- Carries the three shoulder servos of a small delta arm under a drone. Datum: the arm's vertical axis and the servos' top faces, x right, y to the rear.
- Servos at 90, 210 and 330°, each 32 mm wide, from 13.5 to 63.5 mm radius. Each has four M2.5 threads, at radii 22 and 42 mm, 11 mm to either side.
- Each servo turns a fork that straddles it. The cheeks begin 19.3 mm from the servo's middle plane and rise above its top; the crossbar comes in to 66 mm radius.
- Hung from three M3 posts on a 60 mm radius at 30, 150 and 270°.
- A paste hose, 11 mm thick with a 13 mm crimped end, slides down near (-54, 49) and must not chafe.
- A servo stalls at 1.8 N m.
- Servo angles decide where the nozzle goes, so they must sit true.
- Two a year.

Nozzle accuracy starts with three servos at exactly 120°. Clearance holes can't ensure that, so there are fences under the plate: pairs 32.4 mm apart, which leave each 32 mm servo 0.2 mm on either side. Alone they don't ensure it either: over their 18 mm length that play lets a servo turn 1.3° either way, and its four screws in 2.9 mm holes stop it only at 0.8°. So both gaps must be filled with 0.2 mm feeler strips while the screws are tightened; the strips are then drawn out. Fences below and a rounded hose eye in the same piece point to powder printing in PA12.

The plate is 6 mm thick. A stalled servo pulls on its screws with 1.8 N m / 20 mm = 90 N a pair. Across the slotted arm at the outer screws about 22 mm of width remains, so the bending stress is at most 14 MPa.

Each servo's arm is 38 mm wide and ends at 64 mm radius. It passes between the fork's cheeks with 0.3 mm to spare and stays 2 mm inside the crossbar. Narrower ears, 14 mm wide, reach the posts between the servos.

The hose runs through an 18 mm eye on a side branch. The crimped end fits through it, and both edges are rounded to 2 mm.

CAD program (build123d, mm):

```python
"""Delta base."""

import math
from build123d import *

M25_CLEAR = 2.9
M3_CLEAR = 3.4
SLIP = 0.4
LIMB_ANGLES = (210, 330, 90)
SHOULDER_R = 52
SERVO_W = 32
SERVO_HOLES = (20, 22)
SERVO_HOLES_X = -20
POST_R = 60
POST_ANGLES = (30, 150, 270)
BASE_T, BASE_R, BASE_EYE, BASE_ARM, BASE_EAR, BASE_BLEND = 6, 36, 16, (64, 38), 14, 4
HOSE_EYE_AT, HOSE_EYE, HOSE_EYE_D, HOSE_EYE_ROUND = (-54, 49), 18, 25, 2  # carries the hose, which slides in it
FENCE, FENCE_R, BASE_SLOT, BASE_SLOT_R = (18, 2.6, 2.5), 28, (30, 10), 39
CUT = Mode.SUBTRACT


def polar(radius, angle):
    return radius * math.cos(math.radians(angle)), radius * math.sin(math.radians(angle))


POST_HOLES = [polar(POST_R, angle) for angle in POST_ANGLES]

with BuildPart() as base:
    with BuildSketch() as outline:
        Circle(BASE_R)
        with PolarLocations(BASE_ARM[0] / 2, 3, start_angle=LIMB_ANGLES[2]):
            RectangleRounded(*BASE_ARM, BASE_BLEND)
        with PolarLocations(POST_R / 2, 3, start_angle=POST_ANGLES[0]):
            SlotCenterToCenter(POST_R, BASE_EAR)
        fillet([v for v in outline.vertices() if abs(math.hypot(v.X, v.Y) - BASE_R) < 0.01], BASE_BLEND)
        SlotCenterPoint((Vector(POST_HOLES[1]) + Vector(HOSE_EYE_AT)) / 2, HOSE_EYE_AT, BASE_EAR)
        with Locations(HOSE_EYE_AT):
            Circle(HOSE_EYE_D / 2)
            Circle(HOSE_EYE / 2, mode=CUT)
        Circle(BASE_EYE / 2, mode=CUT)
        with PolarLocations(BASE_SLOT_R, 3, start_angle=LIMB_ANGLES[2]):
            SlotOverall(*BASE_SLOT, mode=CUT)
            with Locations((SHOULDER_R + SERVO_HOLES_X - BASE_SLOT_R, 0)), GridLocations(*SERVO_HOLES, 2, 2):
                Circle(M25_CLEAR / 2, mode=CUT)
        with Locations(*POST_HOLES):
            Circle(M3_CLEAR / 2, mode=CUT)
    extrude(amount=BASE_T)
    fillet([edge for edge in base.edges().filter_by(GeomType.CIRCLE) if math.isclose(edge.radius, HOSE_EYE / 2)], HOSE_EYE_ROUND)
    with BuildSketch():  # fences; with strips in both gaps they set the servos at 120 degrees
        with PolarLocations(FENCE_R, 3, start_angle=LIMB_ANGLES[2]), GridLocations(0, SERVO_W + SLIP + FENCE[1], 1, 2):
            Rectangle(*FENCE[:2])
    extrude(amount=-FENCE[2])

result = base.part
```
